- Fixed frame of a drone motor: carries bearings and stator, and bolts to the aircraft's arm. 1,200 a year.
- Datum: motor axis; Z rises from the arm's face.
- Arm: four M4 screws, 50 mm circle, the first at 0°.
- Bearings: two, 28 × 7 mm, from Z 2.5 and Z 25.5. The lower takes 298 N upward; the upper slides on a 27.8 × 23 mm spring, 2 mm high. A 23 mm collar turns between them.
- A 31 mm cap turns below Z 1.5.
- Stator: 78 mm bore, Z 14.5 to 32.5, 14.9 N m. Its round key has radius 3.4, centred at radius 41.8, 180°.
- Wires and their splice hang to Z 7.45. Three 3 mm leads leave at 45°, near radius 46, spread over 17 mm. Their silicone grommet is 18 mm wide and grips a 2.5 mm floor.
- A guard ring, 104.7 × 80.3 mm, lies at Z 6.5. Its round key has radius 3.35, on the same centre as the stator's.
- The 108.6 mm bell turns above Z 11.5; its 33.2 mm lip reaches down to Z 31.
- Air enters near the axis and leaves outside. Rain; up to 130 °C.

Two bearings and a stator must share one axis, so I turn all three seats in one chucking, back-boring the lower one, from 7075-T6 bar.

The lower seat is 27.98 mm, a press fit, with its shoulder above the bearing, where thrust pushes. From 20 to 130 °C the aluminium outgrows the steel ring by 28 × 0.0000115 × 110 = 0.035 mm, so the 0.02 mm press is gone at about 80 °C; the ring must go in with retaining compound rated above 130 °C. The upper is 28.02 mm, so that bearing can slide. The stator sits on a 77.9 mm ring with a keyway and a shoulder at Z 14.5.

Milling opens the air inlets and leaves four spokes, 9 mm deep, for the M4 threads. They are 10 mm wide at the screws and 6 mm beyond. Peak torque puts 14.9 / 0.0375 / 4 = 99 N on each at the ring; over 12.5 mm that is at most 23 MPa.

Twelve ribs, 2.8 mm wide, carry the rim and the guard. Eleven of the windows between them are open, with vents in the rim; the twelfth keeps a 2.5 mm floor with an 18 mm wide opening for the leads. The bearing column is 32 mm outside, which clears the bell's lip by 0.6 mm.

The part in build123d (millimetres):

```python
"""Base."""

from math import cos, hypot, radians, sin
from build123d import *

MOTOR_D = 108.6
MOTOR_R = MOTOR_D / 2
EDGE = 0.3  # edge breaks and lead-ins
BEARING_D = 28
BEARING_W = 7
LOWER_BEARING_Z, UPPER_BEARING_Z, BEARING_PRESS, BEARING_FLOAT = 2.5, 25.5, 0.02, 0.02  # seats N7 and G6
LOWER_SEAT_D, UPPER_SEAT_D, COLUMN_TOP = BEARING_D - BEARING_PRESS, BEARING_D + BEARING_FLOAT, UPPER_BEARING_Z + BEARING_W
WAVE_H = 2
WAVE_Z = UPPER_BEARING_Z - WAVE_H
MOUNT_PCD, MOUNT_THREAD = 50, 4  # aircraft arm: 4 x M4 on a 50 mm circle, round a 34 mm hole that clears the turning cap
FLAT_R, RIM_DROP = 41.8, 2  # the face is flat out to a crease across the ribs' roots, then rises, away from the arm, to Z 2 at the rim
RECESS_D, RECESS_CHAMFER = 33, 0.6
HUB_D, RING_BORE, RING_D, RIM_BORE = 37, 75, 81, 103.4
SPOKES, SPOKE_W, BOSS_W, BOSS_BLEND, SPOKE_FILLET = 4, 6, 10, 5, 4
RIBS, RIB_W, RIB_FILLET = 12, 2.8, 1.5
LEAD_ANGLE, LEAD_W, LEAD_R, LEAD_FILLET = 45, 18, 50, 2.5
LEAD_CHAMFER_R = 41.6  # the window's chamfer runs out here, short of the pocket's inner wall
LEAD_FLOOR_Z, RIB_TOP, SPOKE_TOP, RIM_TOP = 4, 6.5, 9, 10.5
COLUMN_D, SHOULDER_BORE, NECK_D, SHIELD_ROOM_D = 32, 23.5, 80, 105
SEAT_D, SEAT_TOP, SEAT_PLAY = 78, 29, 0.1  # the stator's seat, with its bond line
KEY_ANGLE = 180
KEY_R = 3.5
KEY_DEPTH = 0.7
VENT_Z, VENT_H, VENT_R, VENT_SPAN, VENT_END_D = 3.7, 5, 51.2, 13, 12  # air outlets in the rim
KEY_AT, RIB_STEP = SEAT_D / 2 - KEY_DEPTH + KEY_R, 360 / RIBS
OPEN_WINDOWS = [LEAD_ANGLE + k * RIB_STEP for k in range(1, RIBS)]
STACK_Z = 14.5
SPACER_Z = LOWER_BEARING_Z + BEARING_W
UP = (Align.CENTER, Align.CENTER, Align.MIN)
OUTWARD = (Align.MIN, Align.CENTER)


def polar(r, angle):
    return r * cos(radians(angle)), r * sin(radians(angle))


def half_section(corners):
    """The face that a turned piece is revolved from: corners are (radius, z) or (radius, z, chamfer)."""
    with BuildSketch(Plane.XZ) as section:
        with BuildLine():
            Polyline([c[:2] for c in corners], close=True)
        make_face()
        for r, z, size in (c for c in corners if len(c) == 3):
            chamfer(section.vertices().sort_by_distance((r, z))[0], size)
    return section.sketch


def sector(inner, outer, count, wall):
    """One of count fields between radial walls, centred on +X."""
    with BuildSketch() as field:
        Polygon((0, 0), polar(2 * outer, -180 / count), polar(2 * outer, 180 / count), align=None)
        Circle(outer, mode=Mode.INTERSECT)
        Circle(inner, mode=Mode.SUBTRACT)
        for side in (-1, 1):
            Rectangle(2 * outer, wall, rotation=side * 180 / count, align=OUTWARD, mode=Mode.SUBTRACT)
    return field.sketch


def rim_window():
    with BuildSketch() as window:
        add(sector(RING_D / 2, RIM_BORE / 2, RIBS, RIB_W))
        fillet(window.vertices(), RIB_FILLET)
    return window.sketch


def spoke_window():
    """The opening between two spokes, centred on +X."""
    with BuildSketch() as window:
        add(sector(HUB_D / 2, RING_BORE / 2, SPOKES, SPOKE_W))
        with PolarLocations(MOUNT_PCD / 4, SPOKES, 180 / SPOKES):
            SlotCenterToCenter(MOUNT_PCD / 2, BOSS_W, mode=Mode.SUBTRACT)
        at_hub, _, at_boss, at_ring = window.vertices().group_by(lambda v: round(hypot(v.X, v.Y), 3))
        fillet(at_boss, BOSS_BLEND)
        fillet([window.vertices().sort_by_distance(v)[0] for v in at_hub + at_ring], SPOKE_FILLET)
    return window.sketch


def lead_window(inner=RING_D / 2, inner_fillet=RIB_FILLET):
    with BuildSketch() as window:
        Rectangle(MOTOR_R, LEAD_W, align=OUTWARD)
        Circle(LEAD_R, mode=Mode.INTERSECT)
        Circle(inner, mode=Mode.SUBTRACT)
        fillet(window.vertices().group_by(Axis.X)[-1], LEAD_FILLET)
        fillet(window.vertices().group_by(Axis.X)[0], inner_fillet)
    return window.sketch


def base_section():
    seat, lower, upper = (SEAT_D - SEAT_PLAY) / 2, LOWER_SEAT_D / 2, UPPER_SEAT_D / 2
    return half_section([
        (RECESS_D / 2, 0, RECESS_CHAMFER), (FLAT_R, 0), (MOTOR_R, RIM_DROP, EDGE), (MOTOR_R, RIM_TOP, EDGE),
        (SHIELD_ROOM_D / 2, RIM_TOP), (SHIELD_ROOM_D / 2, RIB_TOP), (NECK_D / 2, RIB_TOP), (NECK_D / 2, STACK_Z),
        (seat, STACK_Z), (seat, SEAT_TOP, EDGE), (RING_BORE / 2, SEAT_TOP), (RING_BORE / 2, SPOKE_TOP),
        (COLUMN_D / 2, SPOKE_TOP), (COLUMN_D / 2, COLUMN_TOP, EDGE), (upper, COLUMN_TOP, EDGE), (upper, WAVE_Z),
        (SHOULDER_BORE / 2, WAVE_Z, EDGE), (SHOULDER_BORE / 2, SPACER_Z), (lower, SPACER_Z),
        (lower, LOWER_BEARING_Z, EDGE), (RECESS_D / 2, LOWER_BEARING_Z)])


with BuildPart() as base:
    revolve(base_section(), Axis.Z)
    # Windows between the spokes and between the ribs; the lead window keeps a floor
    with BuildSketch():
        with PolarLocations(0, SPOKES, 180 / SPOKES):
            add(spoke_window())
    extrude(amount=SPOKE_TOP, mode=Mode.SUBTRACT)
    with BuildSketch():
        with Locations([Rot(Z=a) for a in OPEN_WINDOWS]):
            add(rim_window())
    extrude(amount=RIB_TOP, mode=Mode.SUBTRACT)
    extrude(Rot(Z=LEAD_ANGLE) * rim_window(), LEAD_FLOOR_Z, dir=(0, 0, 1), mode=Mode.SUBTRACT)
    extrude(Rot(Z=LEAD_ANGLE) * lead_window(), RIB_TOP, dir=(0, 0, 1), mode=Mode.SUBTRACT)
    # A chamfer round every window
    underside = [e for f in base.faces().filter_by_position(Axis.Z, -EDGE, RIM_DROP) if f.normal_at().Z < -0.95 for e in f.edges()]
    rims = Wire.combine([e for e in underside if underside.count(e) == 1])
    chamfer([e for rim in rims if len(rim.edges()) > 4 for e in rim.edges()], EDGE)
    mouth = Location((0, 0, LEAD_FLOOR_Z), (0, 0, LEAD_ANGLE)) * offset(lead_window(LEAD_CHAMFER_R, LEAD_FILLET), EDGE, mode=Mode.PRIVATE)
    extrude(mouth, 2 * EDGE, dir=(0, 0, 1), taper=45, mode=Mode.SUBTRACT)
    # Mounting threads
    with Locations(Rot(X=180)), PolarLocations(MOUNT_PCD / 2, SPOKES):
        CounterSinkHole(MOUNT_THREAD / 2, MOUNT_THREAD / 2 + EDGE, SPOKE_TOP, 90)
    # Keyway down the stator's seat, and on down to the guard
    with Locations((*polar(KEY_AT, KEY_ANGLE), RIB_TOP)):
        Cylinder(KEY_R, SEAT_TOP, align=UP, mode=Mode.SUBTRACT)
    # Vents in the rim
    with BuildSketch(Plane.XY.offset(VENT_Z)):
        for a in OPEN_WINDOWS:
            with BuildLine(mode=Mode.PRIVATE) as path:
                CenterArc((0, 0), VENT_R + VENT_END_D / 2, a - VENT_SPAN / 2, VENT_SPAN)
            SlotArc(path.edge(), VENT_END_D)
    extrude(amount=VENT_H, mode=Mode.SUBTRACT)

result = base.part
```
